- Holds a wheel on the end of a shaft, at three places in a robot arm: a pinion, a mitre gear and a belt pulley with its guide disc.
- An M4 screw, head 7 mm across, goes through it into the shaft's end and pulls the wheel against a shoulder.
- The wheels' bores are 10 to 11 mm, and the widest mouth with its chamfer is 12 mm. That is the pinion's, and a keyway 4 mm wide runs out through its rim, to 7.3 mm from the axis.
- The shaft's end lies 0.5 to 2 mm below the wheel's face, so the part spans that gap.
- On the pinion it must stay inside the end of the hub, 20 mm across.
- Screw tension about 4 kN. Grease at two places, belt dust at the third.
- 1,200 a year, three in each arm.

The part has to bridge a mouth of up to 12 mm under a 7 mm screw head. A standard large M4 washer is 12 mm across and 1 mm thick, so it would have nothing to rest on.

I make it 15 mm across, which leaves a ring 1.5 mm wide round the widest mouth, broken only by the keyway. That takes 6 of the ring's 64 mm², so at 4 kN it bears 4,000 / 58 = 69 MPa, easy for steel on steel. It also stays inside the end of the pinion's hub. The thickness is 2 mm, and the hole is 4.5 mm.

The steel is S700MC, because S235 would be too weak for the pinion. The head's edge presses 2.5 mm inside the edge of the mouth, and in S235 the washer would yield at 2π × 235 × 2² / 4 × (7.5 - 2.25) / 2.5 = 3,100 N, so at 4 kN it would dish into the gap and the screw would lose tension. In S700MC the same 2 mm holds 3,100 × 700 / 235 = 9,200 N.

One size serves all three places, which keeps a single part in the bin. It is laser-cut from S700MC sheet, tumbled to take off the burr, since a burr would hold the wheel askew, and blackened.

The model, in CadQuery:

```python
"""End washer."""

import cadquery as cq

# A bearing, seal or washer.
bore, d, wide = 4.5, 15, 2


def make_end_washer():
    """Of S700MC: in S235 it would dish into the pinion's mouth."""
    return cq.Workplane("XY").circle(d / 2).circle(bore / 2).extrude(wide)


result = make_end_washer()
```
